A flat lifting link, 10 mm thick and 30 mm wide, hangs a cast aluminium wheel carrier by a 12 mm hardened pin that is pressed into the casting. This part fills a pocket round the pin, supports the pin close to the link and gives the link a face to bear on, 5 mm above the pocket's floor. From the pin's axis the pocket runs from -26 to 60 mm across and from -17 to 15 mm in height, with 4.5 mm corner radii; the link pulls with up to 3.2 kN and swings only slightly. Yearly need: 1,200.

Without support in the pocket, the pin would stand free from the floor, with the link's middle 10 mm away. A 5 mm thick block that cannot shift halves that lever, and with it the pin's bending at 3.2 kN, from 32 to 16 N m.

The block is laser-cut from 6061 plate. Its outline is 0.3 mm smaller than the pocket all round, with the same corners. The 12 mm hole is reamed to fit the pin tightly. The pin levers on the block, so it may press with about twice the pull: 6,400 / (12 x 5) = 107 MPa, which the alloy bears.

Two M5 screws hold it, 13 mm either side of the pin. The link covers part of their heads, so they are countersunk flush. The screws alone would not hold the block: at about 7 kN each they grip it with 2 x 7 x 0.2 = 2.8 kN, the pin loads it with 6.4 kN, and the 0.3 mm gap would let it slip. The pin's bending would then stay at 32 - 2.8 x 2.5 = 25 N m. So the block is also bedded in structural epoxy, which fills the gap all round. Its back and edges are roughened after anodising, the pocket is roughened too, and both are degreased. The screws hold the block while the epoxy sets, and what squeezes out is wiped off the pin and the block's face. Over the 2,500 mm2 of its back the glue bears 2.6 MPa, or about 5 MPa at the corners nearest the pin, as the pin sits 17 mm off the block's middle; such a joint holds more than 10 MPa. Black anodising gives the link a hard face to rub on.

The part in OpenSCAD (millimetres):

```openscad
// Pivot block.

$fn = 96;
eps = 0.01;

SCREW = 5;
CLEAR = 5.5;
PIVOT_H = 193;
PIVOT_BLOCK = [-26, 60, 176, 208];
PIVOT_T = 5;
PIVOT_SCREWS = [[-13, 0], [13, 0]];
LINK_PIN = 12;

module slab(x0, x1, y0, y1, z0, z1, r) {
    translate([x0, y0, z0])
        linear_extrude(z1 - z0)
            offset(r) offset(delta = -r)
                square([x1 - x0, y1 - y0]);
}

// Holes for ISO 10642 heads, which lie flush at z.
module countersunk(size, clear, points, z) {
    head_r = 1.12 * size;
    for (p = points)
        translate([p[0], p[1], z]) {
            translate([0, 0, -20])
                cylinder(h = 20 + eps, d = clear);
            translate([0, 0, -head_r])
                cylinder(h = head_r + eps, r1 = 0, r2 = head_r + eps);
        }
}

u0 = PIVOT_BLOCK[0];
u1 = PIVOT_BLOCK[1];
h0 = PIVOT_BLOCK[2];
h1 = PIVOT_BLOCK[3];

difference() {
    slab(u0 + 0.3, u1 - 0.3, h0 + 0.3 - PIVOT_H, h1 - 0.3 - PIVOT_H, 0, PIVOT_T, 4.5);  // bedded in epoxy, which fills the 0.3 gap
    translate([0, 0, -eps])
        cylinder(h = PIVOT_T + 2 * eps, d = LINK_PIN);
    countersunk(SCREW, CLEAR, PIVOT_SCREWS, PIVOT_T);
}
```
